- Closes the right end of a floor robot's brush-roller frame and holds the roller's motor and gears.
- Datum: (y, z), y ahead, z from the floor; x outward.
- Frame: end face at x 76, with a 22.6 mm hole on the roller's axis (20, 19) and pilots for 2.9 mm screws at (-18, 11.5) and (-7, 11.5). The lower ends of frame and guard, y -25 to 43 and z 4 to 18, want covering.
- Roller gear: 26.6 mm over its tips, in a 19 x 5 mm bearing at x 73 to 78.
- Middle gear: 30.6 mm over its tips, on a knurled 2 mm pin at (10.5, 34.3).
- Motor: 27.7 mm, behind x 76, shaft at (0.3, 50.6), 10 mm centring boss, two M2.5 screws 16 mm apart, square to the line of the gears.
- A flat cover closes the gears at x 89. Bosses inside it hold the outer ends of the middle gear's pin, in a 2.1 mm hole, and of the roller gear's 4 mm journal, in a 4.2 mm hole.
- Peak roller torque 0.25 N m; dust, hair, door strips met head-on. 30,000 a year.

Bearing, gear pin and motor all sit in one floor, so a single mould sets both centre distances at the floor; the cover holds the outer ends of pin and roller gear. At the peak the roller gear's teeth push with 250 / 12.8 = 20 N, and the motor's pinion adds 250 x 13 / 32 / 14.8 = 7 N on the middle gear, the same way. Of these 27 N the cover takes about 11 and the floor 16, which on 2 x 2 mm of pin is 4 MPa: ABS carries that easily. Never run the gears without the cover: held by the floor alone, the pin would press the ABS with about 100 MPa and tear out.

The case is a tray open toward the cover: floor 2 mm, walls 1.6. Its outline follows the three gear axes and leaves at least 0.8 mm round the tips. The bearing needs 5 mm of seat, more than the floor gives, so a 22.4 mm boss goes back through the frame's hole. That boss also centres the case in the frame, and the two frame screws clamp it and keep it from turning.

Below, the outline widens into a sole that covers the ends of frame and guard. Its front edge rises at 35 degrees, so a door strip lifts the unit instead of stopping it. Three lugs outside the walls take the cover's screws and keep their holes out of the gear room.

The model, in FreeCAD:

```python
"""Roller gear case. Drawn in the side plane: the model's x is the brief's y, its y the brief's z, its z the brief's x."""

import math
import FreeCAD as App
import Part
from FreeCAD import Vector

DRAFT = 0.55  # on all moulded faces deeper than 3
WALL = 2.0
CLEAR_D = 3.2
SMALL_BOSS_D = 4.8
SMALL_PILOT_D = 1.75
BITE = 0.08  # a knurled pin's hole is this much smaller than the pin
ARM_WALL = 1.6
ROLLER = (20, 19)
ROLLER_STAGES, ROLLER_SLOPE = ((0.8, 11, 37), (0.8, 13, 32)), 122  # 8.3 to 1
FRAME_X1 = 76
FRAME_Y0 = -25
FRAME_Y1 = 43
NOSE_Y = 35
ROLLER_CASE_X, ROLLER_CASE_SCREWS, ROLLER_COVER_SCREWS = 89, ((-18, 11.5), (-7, 11.5)), ((-21, 21), (40, 17.5), (18, 56))


def polar(radius, angle, about=(0, 0)):
    return (about[0] + radius * math.cos(math.radians(angle)), about[1] + radius * math.sin(math.radians(angle)))


def path(z, *points):
    """A closed outline of lines; a point in a list of its own is the middle of an arc."""
    edges, start, via = [], Vector(*points[0], z), None
    for point in (*points[1:], points[0]):
        if isinstance(point, list):
            via = Vector(*point[0], z)
            continue
        point = Vector(*point, z)
        curve = Part.Arc(start, via, point) if via is not None else Part.LineSegment(start, point)
        edges.append(curve.toShape())
        start, via = point, None
    return Part.Wire(edges)


def poly(corners, z, inset=0):
    """An anticlockwise outline through corners (x, y) or (x, y, radius), moved in by the inset."""
    points = []
    for i, corner in enumerate(corners):
        before, after = corners[i - 1], corners[(i + 1) % len(corners)]
        here = Vector(corner[0], corner[1], 0)
        u = (here - Vector(before[0], before[1], 0)).normalize()
        v = (Vector(after[0], after[1], 0) - here).normalize()
        n1, n2 = Vector(-u.y, u.x, 0), Vector(-v.y, v.x, 0)
        inward = (n1 + n2) * (1 / (1 + n1.dot(n2)))
        if len(corner) > 2:
            centre, radius = here + inward * corner[2], corner[2] - inset
            middle = centre - (n1 + n2).normalize() * radius
            start, end = centre - n1 * radius, centre - n2 * radius
            points += [(start.x, start.y), [(middle.x, middle.y)], (end.x, end.y)]
        else:
            here = here + inward * inset
            points.append((here.x, here.y))
    return path(z, *points)


def belt(circles, z, inset=0):
    """Circles (x, y, radius), passed anticlockwise, and their tangents."""
    angles = []
    for (ax, ay, ra), (bx, by, rb) in zip(circles, circles[1:] + circles[:1]):
        along = math.degrees(math.atan2(by - ay, bx - ax))
        angles.append(along - math.degrees(math.acos((ra - rb) / math.hypot(bx - ax, by - ay))))
    points = []
    for i, (x, y, radius) in enumerate(circles):
        start, sweep = angles[i - 1], (angles[i] - angles[i - 1]) % 360
        points += [polar(radius - inset, start, (x, y)), [polar(radius - inset, start + sweep / 2, (x, y))],
                   polar(radius - inset, start + sweep, (x, y))]
    return path(z, *points)


def centres(stage):
    return stage[0] * (stage[1] + stage[2]) / 2


def prism(outline, places, start, end):
    """The outline, drawn at start and extruded to end, narrowing by the draft."""
    inset = abs(end - start) * math.tan(math.radians(DRAFT))
    return Part.makeLoft([outline(places, start), outline(places, end, inset)], True, True)


def disc(diameter, start, end, at=(0, 0), draft=0):
    """A round prism from start to end, narrowing by the draft."""
    height, radius = abs(end - start), diameter / 2
    base, way = Vector(*at, start), Vector(0, 0, math.copysign(1, end - start))
    if draft:
        return Part.makeCone(radius, radius - height * math.tan(math.radians(draft)), height, base, way)
    return Part.makeCylinder(radius, height, base, way)


def seat(diameter, mouth, floor, at=(0, 0)):
    """A bearing's seat: straight and 0.06 tight where it grips, with a lead-in cone."""
    grip = floor + math.copysign(2.6, mouth - floor)
    return [disc(diameter - 0.06, floor, grip, at), disc(diameter - 0.06, grip, mouth, at, -3)]


ROLLER_GEARS = [polar(sum(centres(s) for s in ROLLER_STAGES[k:]), ROLLER_SLOPE, ROLLER) for k in range(2)]  # motor, cluster
MOTOR_385 = (27.7, 38, 2.3, 10, 2.6, 2.5, 8)  # can and its length, shaft, boss and its height, thread of the two holes and their reach


def motor_screws(at, angle, size):
    return [polar(size[-1], angle + k, at) for k in (90, -90)]


def roller_case_body(start, end, inset=0):
    motor, middle = ROLLER_GEARS
    sole = [(FRAME_Y0 + inset, 4 + inset, 3 - inset), (NOSE_Y - 1 - inset / 3, 4 + inset), (FRAME_Y1 - inset, 10.3 + inset / 2), (FRAME_Y1 - inset, 14.8 - inset),
            (ROLLER[0], 14.8 - inset), (ROLLER[0], 18 - inset), (FRAME_Y0 + inset, 18 - inset, 3 - inset)]
    gears = [(*ROLLER, 15.8 - inset), (*middle, 17.8 - inset), (*motor, 14.6 - inset), (*middle, 17.8 - inset)]
    return prism(belt, gears, start, end).fuse(prism(poly, sole, start, end)).removeSplitter()


def roller_case_lugs(start, end):
    return [prism(belt, [(*at, SMALL_BOSS_D / 2), (*to, SMALL_BOSS_D / 2)], start, end)
            for at, to in zip(ROLLER_COVER_SCREWS, ((-21, 17), (35, 15), (14, 53)))]


motor, middle = ROLLER_GEARS
floor = FRAME_X1 + WALL
case = roller_case_body(ROLLER_CASE_X, FRAME_X1)
for lug in roller_case_lugs(ROLLER_CASE_X, ROLLER_CASE_X - 7):
    case = case.fuse(lug).removeSplitter()
case = case.cut(roller_case_body(ROLLER_CASE_X, floor, ARM_WALL))
case = case.fuse(disc(22.4, FRAME_X1, floor - 6.4, ROLLER, 2)).removeSplitter()
case = case.fuse(disc(5, floor, floor + 0.2, middle)).removeSplitter()

holes = seat(19, floor, floor - 5, ROLLER)
holes.append(disc(16, floor - 7, floor, ROLLER, -2))
bores = [(MOTOR_385[3] + 0.1, motor), (2 - BITE, middle)]
bores += [(2.7, at) for at in motor_screws(motor, ROLLER_SLOPE, MOTOR_385)]
bores += [(CLEAR_D, at) for at in ROLLER_CASE_SCREWS]
holes += [disc(diameter, floor + 1, FRAME_X1 - 1, at) for diameter, at in bores]
holes += [disc(SMALL_PILOT_D, ROLLER_CASE_X, ROLLER_CASE_X - 5.8, at, DRAFT) for at in ROLLER_COVER_SCREWS]
for hole in holes:
    case = case.cut(hole)

result = case.removeSplitter()
Part.show(result)
```
